An autosampler's round tray is made up of eight 45° sectors that lift off a turning carrier. This one holds 15 x 45 mm vials; 800 are needed a year.

- Datum: the carrier's top face and its axis. The carrier is 3 mm thick. On the sector's centre line it has a 4.2 mm hole at radius 60; at 19.5° either side, a slot 4.3 mm wide runs outward from radius 119.
- Vials stand 2 mm above the datum. The needle reaches radii from 68 to 147 mm.
- Hold at least six vials, with room for fingers between them.
- Room: 9 mm below the datum; radius 126 up to 22 mm above it, and 133 higher up. Screw heads fill the middle to radius 16.
- Lifted by one hand from near the centre, and stands by itself on a bench.
- Washed in ethanol; splashed with methanol and acetonitrile.

Seven deep pockets in each of 800 pieces call for injection moulding, and PP bears the solvents. Three pockets lie at radius 107, two at 89 and two at 69. The nearest centres are 20.3 mm apart, which leaves about 5 mm between vials.

Each pocket is a cup with a wall of about 1.4 mm under a 2.5 mm plate. It narrows from 15.8 to 15.4 mm, so it leaves the mould and still centres the vial. Its 2 mm floor sets the vial's height.

Three pointed pegs reach 8 mm below the datum. They are 3.8 mm thick where they enter the carrier; the inner one locates in the hole and the outer two in the slots. The same pegs are the feet on the bench.

The inner wall, at radius 33, rises to 35 mm as a handle. Eight ribs give grip and need a slide in the mould. The side faces are set back to leave 0.8 mm between neighbours.

The part in OpenSCAD (millimetres):

```openscad
// Medium vial segment.

$fn = 96;

TRAY_R = 129;
SEGMENT_TOP = 25.5;
SEGMENT_PLATE = 2.5;
POCKET = 23.5;
SEGMENTS = 8;
HANDLE_R = 33;
HANDLE_TOP = 35;
PEGS = [[60, 0], [122, -19.5], [122, 19.5]];  // radius and angle; a segment stands on them on the bench
PEG_LONG = 8;
MEDIUM = [15.8, [[107, -14], [107, 0], [107, 14], [89, -8], [89, 8], [69, -10.5], [69, 10.5]]];  // 4 ml vials, 15 x 45

eps = 0.01;
under = SEGMENT_TOP - SEGMENT_PLATE;
half = 180 / SEGMENTS;

function polar(r, angle) = [r * cos(angle), r * sin(angle)];

module turned(profile) {
    rotate_extrude() polygon(profile);
}

module body() {
    intersection() {
        union() {
            turned([[HANDLE_R, 0], [HANDLE_R + 2.2, 0], [HANDLE_R + 2.5, under], [TRAY_R, under],
                    [TRAY_R - 0.1, SEGMENT_TOP + 0.6], [TRAY_R - 1.5, SEGMENT_TOP + 0.6],
                    [TRAY_R - 2, SEGMENT_TOP], [HANDLE_R + 2.5, SEGMENT_TOP],
                    [HANDLE_R + 2.2, HANDLE_TOP], [HANDLE_R, HANDLE_TOP]], $fn = 360);
            for (z = [12 : 3 : HANDLE_TOP - 1])  // finger grip
                turned([[HANDLE_R + 0.5, z - 1.2], [HANDLE_R - 0.8, z - 0.5],
                        [HANDLE_R - 0.8, z + 0.5], [HANDLE_R + 0.5, z + 1.2]], $fn = 360);
        }
        translate([1, 0, -eps])
            linear_extrude(HANDLE_TOP + 2 * eps)
                polygon([[0, 0], polar(200, -half), polar(200, half)]);
    }
}

module pocket(d) {
    floor_z = SEGMENT_TOP - POCKET;
    turned([[0, floor_z], [d / 2 - 0.22, floor_z], [d / 2, SEGMENT_TOP - 0.5],
            [d / 2 + 0.5, SEGMENT_TOP], [d / 2 + 0.5, SEGMENT_TOP + eps], [0, SEGMENT_TOP + eps]]);
}

module peg() {
    turned([[0, -PEG_LONG], [0.7, -PEG_LONG], [1.85, 3 - PEG_LONG],
            [2.15, under], [2.15, under + eps], [0, under + eps]]);
}

module segment(d, pockets) {
    difference() {
        union() {
            body();
            for (p = pockets)
                translate(polar(p[0], p[1]))
                    cylinder(h = under + eps, r1 = d / 2 + 1.15, r2 = d / 2 + 1.4);
        }
        for (p = pockets)
            translate(polar(p[0], p[1])) pocket(d);
    }
    for (p = PEGS)
        translate(polar(p[0], p[1])) peg();
}

segment(MEDIUM[0], MEDIUM[1]);
```
